Two of these, bolted to a rotor, press a rubber hose flat against a round track and push liquid along it.

- Track: 150 mm radius. Hose: 54 mm outside, 25 mm bore, lying against the track. At the pinch its two walls, 29 mm together, must be squeezed by about a tenth.
- Seat: a flat 84 mm from the axis, 52 mm long, on 2 mm of shims that may all be removed. The rotor beside it has 86 mm radius.
- Two M10 bolts come from below, 15 mm either side of the centre. They reach 18 mm past the seat, or 20 mm without shims.
- The chamber is 73 mm wide.
- Up to 7 kN inward and 1.5 kN along the track, sliding at 0.3 m/s in glycerine, in both directions.
- 600 a year.

Squeezing 29 mm by a tenth leaves a 26 mm gap, so the crown lies at 124 mm radius. It is only 4° long, because hose that is held shut delivers nothing. On both sides a 55 mm radius leads down from it, the same for either direction. These ramps meet the open hose, whose inner edge is at 96 mm, about 36° from the centre. They end at 89 mm, so neither end digs into the rubber.

The flattened bore is π · 25/2 = 39 mm wide, and a 58 mm shoe covers it with room in the chamber. The hose around it flattens to about 39 + 29 = 68 mm, though, and hangs over the shoe by 5 mm on each side. Its outside is flat only over the bore's 39 mm and then rounds away at 14.5 mm radius. At the shoe's long edges it has dropped 3.5 mm, and half the 3 mm squeeze takes back 1.5 mm, so square edges would clear a centred hose by 2 mm. But if the hose lies 2.5 mm to one side, against the chamber's wall, they would leave only about 0.3 mm on that side. So both have a 3 mm radius, which makes that 3.3 mm and still leaves 52 mm of full height over the 39 mm bore. The radius runs right round the shoe's outline, in one pass of the cutter on each side. That leaves the seat 52 mm wide too, and even on shims that are slotted for the bolts it carries the 7 kN at under 4 N/mm². The shoe's ends are rounded at 4 mm, so that the radius can pass round them. This rounding starts at 95.8 mm, just below the open hose. The hollow underside clears the rotor by 3 mm, and still by 1 mm without shims.

I mill it from 6061-T6 and have it hard anodised for the sliding. The threads are 22 mm deep, so the bolts hold in aluminium over 18 mm and don't bottom when the shims are out.

The model, in FreeCAD:

```python
"""Shoe."""

import math

import FreeCAD as App
import Part
from FreeCAD import Vector

TAP_DRILL = {8: 6.8, 10: 8.5, 12: 10.2, 20: 18.5}
HOSE_D = 54
PORT_OFFSET = 123
SHOE_GAP = 26
TRACK_R = PORT_OFFSET + HOSE_D / 2
ROTOR_FLAT = 82
SHOE_BOLT_PITCH = 30
SHIM_T = 0.5
SHIMS = 4
SHOE_W, CROWN_ANGLE, RAMP_R, SHOE_INNER_R = 58, 2, 55, 89
CROWN_R, SHOE_BASE = TRACK_R - SHOE_GAP, ROTOR_FLAT + SHIMS * SHIM_T
SHOE_BOLT_YS = (-SHOE_BOLT_PITCH / 2, SHOE_BOLT_PITCH / 2)
SHOE_TAP = (10, 22, 27)
SADDLE_R = 15
EDGE_R, END_R = 3, 4  # the edges' radius runs round the ends, so theirs must be the larger


def polar(r, angle):
    return Vector(r * math.cos(angle), r * math.sin(angle), 0)


def flip(p):
    return Vector(p.x, -p.y, p.z)


def arc(centre, start, end):
    """The shorter arc about centre from start to end."""
    middle = (start - centre) + (end - centre)
    middle.normalize()
    return Part.Arc(start, centre + middle * (start - centre).Length, end).toShape()


def shoe_outline():
    """A crown about the pump's axis between two ramps, whose ends dip under the open hose."""
    axis = Vector(0, 0, 0)
    crown_end = math.radians(CROWN_ANGLE)
    crown = polar(CROWN_R, crown_end)
    ramp_offset = CROWN_R - RAMP_R
    ramp_centre = polar(ramp_offset, crown_end)

    # the end's round touches the ramp from inside and the saddle from outside
    end_offset = SHOE_INNER_R + END_R
    end_angle = crown_end + math.acos(
        (ramp_offset**2 + end_offset**2 - (RAMP_R - END_R) ** 2) / (2 * ramp_offset * end_offset)
    )
    end_centre = polar(end_offset, end_angle)
    ramp_end = ramp_centre + (end_centre - ramp_centre) * (RAMP_R / (RAMP_R - END_R))
    saddle_end = polar(SHOE_INNER_R, end_angle)

    # the saddle's round runs from its arc into the flat base
    x = SHOE_BASE - SADDLE_R
    y = math.sqrt((SHOE_INNER_R - SADDLE_R) ** 2 - x**2)
    saddle_centre = Vector(x, y, 0)
    saddle_start = polar(SHOE_INNER_R, math.atan2(y, x))
    base = Vector(SHOE_BASE, y, 0)

    half = [
        (ramp_centre, crown, ramp_end),
        (end_centre, ramp_end, saddle_end),
        (axis, saddle_end, saddle_start),
        (saddle_centre, saddle_start, base),
    ]
    edges = [arc(axis, flip(crown), crown)]
    edges += [arc(*points) for points in half]
    edges.append(Part.LineSegment(base, flip(base)).toShape())
    edges += [arc(flip(c), flip(end), flip(start)) for c, start, end in reversed(half)]
    return Part.Face(Part.Wire(edges))


d, thread, depth = SHOE_TAP
shoe = shoe_outline().translated(Vector(0, 0, -SHOE_W / 2)).extrude(Vector(0, 0, SHOE_W))
# the flattened hose hangs over these edges
shoe = shoe.makeFillet(EDGE_R, [e for e in shoe.Edges if e.BoundBox.ZLength < 1])
for y in SHOE_BOLT_YS:
    start = Vector(SHOE_BASE, y, 0)
    shoe = shoe.cut(Part.makeCylinder(d / 2, thread, start, Vector(1, 0, 0)))
    shoe = shoe.cut(Part.makeCylinder(TAP_DRILL[d] / 2, depth, start, Vector(1, 0, 0)))

result = shoe
Part.show(result)
```
